Until a fibre lead is fitted, both optical ports of the module must stay clean. Design the plug that closes them and that a technician pulls out with two fingers.

Datum is the midpoint between the ports on the nose's front face. The ports are square, centred 3.125 to each side and 12.3 deep; they narrow from 4.76 at the mouth to 4.70 at the bottom. In each, a round receptacle of 2.9 diameter stands up from the bottom to within 9.5 of the mouth. Its end must not be touched. Above each port a key slot, at least 3.41 wide and reaching 3.27 above the datum, runs the full depth and is open to the nose's top. The nose face is 12.64 wide, and the module's handle swings down in front of it, with 12.84 between its arms and the inner face of its bar 10.67 from a pivot that lies 5.1 below the datum and 1.6 behind it; while the plug is in, the handle should stay blocked.

It has to hold by itself through transport and handling, at 0 to 70 °C, without scratching the ports. 50,000 a year.

Soft rubber grips without scratching and forgives the ports' taper, so the plug is one compression moulding in black EPDM, drawn along its prongs.

Two prongs, 4.6 square and 11.5 long, enter with 0.05 or more to spare on each side. Friction comes only from four round beads, one on each outer and inner flank, 5.05 across a pair. They lie in the first 4.4 mm of the port and are squeezed about 0.15 each, so the long prong itself slides easily. A plain square prong leaves the key slot above it open, and dust can reach the port along its whole depth. So each prong has a key along its top, 3.3 wide and reaching 3.15 above the prong's middle. It fills the slot but for 0.05 on each side and 0.12 above, and lets the plug in only one way up.

A socket 3.3 wide and 6 deep in each prong passes 2 mm over the receptacle and ends well clear of its tip. It leaves 0.2 all round and a wall of 0.65. A closer socket, 2.95 wide, leaves only 0.025 around the receptacle, while the prong can shift 0.05 in its port, so its rim can strike the receptacle's end. Chamfered prong ends help to find the ports.

The grip is 12.4 x 9.8 and 5.2 long, with 0.45 edges for the fingers. Its front edge stands 1.25 into the bar's path, so the bar lands on the grip's top and the handle is stopped. A grip 7.2 high and 4.2 long lets the bar pass 0.39 outside it. The arms can't do the blocking: a grip 13.2 wide laps each of them by only 0.18 in soft rubber, and as they swing forward they push the plug out ahead of the bar. So the grip stays 0.22 clear of each arm.

The part in FreeCAD (millimetres):

```python
"""Dust plug. Origin on the ports' level, on the face that meets the nose."""

import FreeCAD as App
import Part
from FreeCAD import Vector

PORT_PITCH = 6.25
SOCKET_D = 3.3  # clears the receptacle by more than the prong can shift
PORTS = (-PORT_PITCH / 2, PORT_PITCH / 2)
GRIP_W, GRIP_H, GRIP_L, GRIP_R = 12.4, 9.8, 5.2, 0.45  # passes between the handle's arms, and blocks its bar
PRONG, PRONG_L, SOCKET_L = 4.6, 11.5, 6
KEY_W, KEY_TOP = 3.3, 3.15
BEAD_SPAN, BEAD_R, BEAD_L = 5.05, 0.4, 4


def chamfer_tip(shape):
    """Chamfer the edges of the end face at PRONG_L."""
    edges = [e for e in shape.Edges if e.CenterOfMass.y > PRONG_L - 0.001]
    return shape.makeChamfer(0.3, edges)


grip = Part.makeBox(GRIP_W, GRIP_L, GRIP_H, Vector(-GRIP_W / 2, -GRIP_L, -GRIP_H / 2))
grip = grip.makeFillet(GRIP_R, [e for e in grip.Edges if e.CenterOfMass.y < -0.001])

prong = Part.makeBox(PRONG, PRONG_L, PRONG, Vector(-PRONG / 2, 0, -PRONG / 2))
long_edges = [e for e in prong.Edges if abs(e.CenterOfMass.y - PRONG_L / 2) < 0.001]
prong = chamfer_tip(prong.makeFillet(0.4, long_edges))
prongs = [prong.translated(Vector(x, 0, 0)) for x in PORTS]

# keys that fill the slots above the ports
key = chamfer_tip(Part.makeBox(KEY_W, PRONG_L, KEY_TOP, Vector(-KEY_W / 2, 0, 0)))
keys = [key.translated(Vector(x, 0, 0)) for x in PORTS]

beads = [x + side * (BEAD_SPAN / 2 - BEAD_R) for x in PORTS for side in (-1, 1)]  # they grip the ports' walls
rib = Part.makeCylinder(BEAD_R, BEAD_L).fuse(
    Part.makeSphere(BEAD_R, Vector(0, 0, BEAD_L), Vector(0, 0, 1), 0, 90, 360)
)
# lay the rib along Y, with its seam turned to Z, inside the prong
rib.Placement = App.Placement(
    Vector(0, 0, 0),
    App.Rotation(Vector(0, 0, 1), Vector(1, 0, 0), Vector(0, 1, 0)),
)
ribs = [rib.translated(Vector(x, 0, 0)) for x in beads]

# sockets over the receptacles
sockets = [
    Part.makeCylinder(SOCKET_D / 2, SOCKET_L, Vector(x, PRONG_L - SOCKET_L, 0), Vector(0, 1, 0))
    for x in PORTS
]

result = grip.multiFuse(prongs + keys + ribs).removeSplitter().cut(sockets)
Part.show(result)
```
